- Moving contact arm that makes first and breaks last in a breaker pole; it carries 250 A.
- Datum: the axis of its 7.8 mm spindle. Closed, its tip (10 mm long, 6 mm wide, 3 mm thick) lies level, its back 5 mm below the axis and centred 46 mm behind. The fixed contact, 10 mm long and 20 mm wide, has its top 8 mm below the axis.
- Spindle, stop and spring ride on a carrier, which swings 20 degrees nose up to open. Open, the finger turns 14 degrees nose down on the carrier. In that position, with the carrier drawn level as when closed:
  - the carrier's stop faces it 15 mm behind the axis, 34 to 44 mm above;
  - an 8 mm spring presses down 21 mm behind and 2 mm above, with 77 N, rising to about 147 N on closing;
  - a braid end, 14 x 8.6 mm and 10 mm long, comes from above, centred 3 mm ahead of the axis, its foot 30 mm above.
- Next fingers at 9 mm pitch.
- The arc must move off the tip, backwards.
- 3,000 yearly.

Conductor, lever and arc horn can be one flat shape, so I laser-cut the finger from 6 mm copper, the width of the tip, and ream an 8 mm spindle hole.

The tail rises 40 mm, far enough to meet the stop. A rebate 14 mm wide and 10 mm high in its front corner seats the braid end for welding. Behind the tail a level floor takes the spring.

The nose is drawn as it lies closed, then turned down 14 degrees, so that the tip beds flat. Its underside runs 11 mm below the axis near the spindle, which gives section for current. At that level it would hit the fixed contact, so it steps up to 5 mm below. About 14 mm of depth remains at the step: 85 mm², or 2.9 A/mm².

Behind the tip the edge sweeps up 15 mm as a horn for the arc's root. Outer corners are rounded.

The model, in build123d:

```python
"""Arcing finger. Its sole steps up over the fixed contact, and its horn takes the arc's upper root."""

from math import cos, radians, sin
from build123d import *

PIN_HOLE = 8
BRAZE_PLAY = 0.2
PLATE_T = 3
BAR_T = 15
LOWER_Z = 35
PIVOT = (109, 87)
SPINDLE_AT = (52, -20)
SPRING_BAR_AT = (73, 19)
SPRING_BAR_W = 12
SPRING_BAR_T = 10
FINGER_T = 6
FINGER_FRONT = -10
BRAID_SEAT = 30
FINGER_TOP = 40
ARCING_HORN = 15
MAIN_REACH = 22
ARCING_REACH = 46
ARCING_ROCK = 14
TIP_L = 10
TIP_T = 3
CONTACT_T = 4
CONTACT_SEAT = 1
SPRING_D = 8
SPRING_L = 32
RUNNER_T = 5
SHOE_D = 18
SHOE_WALL = 2


def turned(point, angle, origin=(0, 0)):
    """A point of a frame that stands at origin, turned by angle; a corner radius goes with it."""
    c, s = cos(radians(angle)), sin(radians(angle))
    return (origin[0] + point[0] * c - point[1] * s, origin[1] + point[0] * s + point[1] * c, *point[2:])


def less(a, b):
    return (a[0] - b[0], a[1] - b[1])


LOWER_TOP = LOWER_Z + BAR_T
MAIN_SOLE, ARCING_SOLE = (LOWER_TOP + seat + CONTACT_T + TIP_T - PIVOT[1] - SPINDLE_AT[1] for seat in (-CONTACT_SEAT, RUNNER_T))
BRAID_T = SHOE_D - 2 * SHOE_WALL
SPRING_FOOT = (SPRING_BAR_AT[0], SPRING_BAR_AT[1] - SPRING_BAR_T / 2 - SPRING_L)


def outline(corners):
    """A face from corners (u, v, radius)."""
    with BuildSketch() as sketch:
        Polygon(*[corner[:2] for corner in corners], align=None)
        for u, v, radius in corners:
            if radius:
                fillet(sketch.vertices().sort_by_distance((u, v, 0))[0], radius)
    return sketch.sketch


def plate(corners, holes, slots=(), thickness=PLATE_T):
    """A flat piece across x, with holes (place, diameter) and slots for bars (place, length, height)."""
    with BuildPart() as part:
        with BuildSketch(Plane.YZ):
            add(outline(corners))
            for place, diameter in holes:
                with Locations(place):
                    Circle(diameter / 2, mode=Mode.SUBTRACT)
            for place, length, height in slots:
                with Locations(place):
                    Rectangle(length + BRAZE_PLAY, height + BRAZE_PLAY, mode=Mode.SUBTRACT)
        extrude(amount=thickness)
    return part.part


nose = [(ARCING_REACH - TIP_L, ARCING_SOLE, 3), (ARCING_REACH + TIP_L / 2 + 3, ARCING_SOLE, 3),
                         (ARCING_REACH + ARCING_HORN, ARCING_SOLE + ARCING_HORN, 3)]
rock = ARCING_ROCK

seat, floor = less(SPRING_FOOT, SPINDLE_AT)
stop, rebate = seat - SPRING_BAR_W / 2, FINGER_FRONT + BRAID_T
sole = [(-4, MAIN_SOLE, 8), (MAIN_REACH + TIP_L / 2 + 3, MAIN_SOLE, 3)]
corners = [(FINGER_FRONT, -4, 8), *[turned(corner, -rock) for corner in (*sole, *nose)], (seat + SPRING_D / 2 + 2, floor, 2), (stop, floor, 1.5),
           (stop, FINGER_TOP, 2), (rebate, FINGER_TOP, 2), (rebate, BRAID_SEAT, 0), (FINGER_FRONT, BRAID_SEAT, 1)]

result = plate(corners, [((0, 0), PIN_HOLE)], thickness=FINGER_T)
```
